- Fills three gill openings in the left side of a robot vacuum's dome, so that they read as sunken gills and keep dust out.
- Datum: robot centre on the floor; x forward, y left, z up, in mm.
- Dome: outer radius 2730, crown at z = 68, wall 2.
- Each opening runs straight from a to b, by an arc through c to d, and by an arc through e back to a; corners have 0.6 radius:
  - (2.5, 79), (-3, 83.5), (-6.3, 95), (-12.5, 110), (-2.3, 95.5)
  - (18, 71.5), (11, 77.5), (8.5, 90.5), (1, 109), (13, 91)
  - (44, 50.5), (30.5, 65), (27, 81.5), (16, 106), (35.5, 78)
- Below it a tyre turns, its top at z = 59.5, from y = 104 to 120.
- A screw boss 6.3 across hangs at (13, 62).
- Load: a fingertip. Indoors, dry.
- 50,000 a year.

Three loose gills would mean three small pieces to align, so one curved plate carries all of them and goes in from inside the dome. It is injection moulded in ABS, which bonds well and can be coloured through, so it needs no paint.

The plate is about 1.1 mm thick and follows the dome's inner face with 0.03 mm left for the bond. That keeps its underside near z = 62.7, about 3 mm above the tyre. Its edge passes about 3.5 mm from the screw boss.

The gills stand up into the openings with 0.1 mm of clearance all round, which also locates the insert. They end 0.9 mm below the dome's outer face, so that they look sunk. The back is one smooth curve, along which the mould parts without slides.

CAD program (CadQuery, mm):

```python
"""Gill insert left."""

import math
import cadquery as cq

WALL = 2
R = 150
CROWN, DOME = 68, 2730  # height and radius
GILLS = [  # top, corner, rear edge, tail, front edge
    [(2.5, 79), (-3, 83.5), (-6.3, 95), (-12.5, 110), (-2.3, 95.5)],
    [(18, 71.5), (11, 77.5), (8.5, 90.5), (1, 109), (13, 91)],
    [(44, 50.5), (30.5, 65), (27, 81.5), (16, 106), (35.5, 78)]]
GILL_PLATE = [(-15, 110), (-6, 82), (1, 75.5), (28, 62), (42, 48), (47, 51), (39, 80), (19, 107)]


def skin(inset=0):
    """Everything under the dome, out to R."""
    def height(r):
        return CROWN - DOME + math.sqrt((DOME - inset) ** 2 - r * r)

    return (
        cq.Workplane("XZ")
        .moveTo(0, 0)
        .lineTo(R, 0)
        .lineTo(R, height(R))
        .threePointArc((R / 2, height(R / 2)), (0, CROWN - inset))
        .close()
        .revolve(360, (0, 0, 0), (0, 1, 0))
    )


def gill(points, less=0):
    """A gill's outline with rounded corners, moved inward and extruded."""
    top, corner, rear, tail, front = points
    outline = (
        cq.Workplane("XY")
        .moveTo(*top)
        .lineTo(*corner)
        .threePointArc(rear, tail)
        .threePointArc(front, top)
        .close()
        .val()
    )
    outline = outline.fillet2D(0.6, outline.Vertices())
    return cq.Workplane("XY").newObject(outline.offset2D(-less)).toPending().extrude(CROWN)


result = (
    cq.Workplane("XY")
    .polyline(GILL_PLATE)
    .close()
    .extrude(CROWN)
    .edges("|Z")
    .fillet(2)
    .intersect(skin(WALL + 0.03))
)
for g in GILLS:
    result = result.union(gill(g, 0.1).intersect(skin(0.9)))
result = result.cut(skin(WALL + 1.1))
```
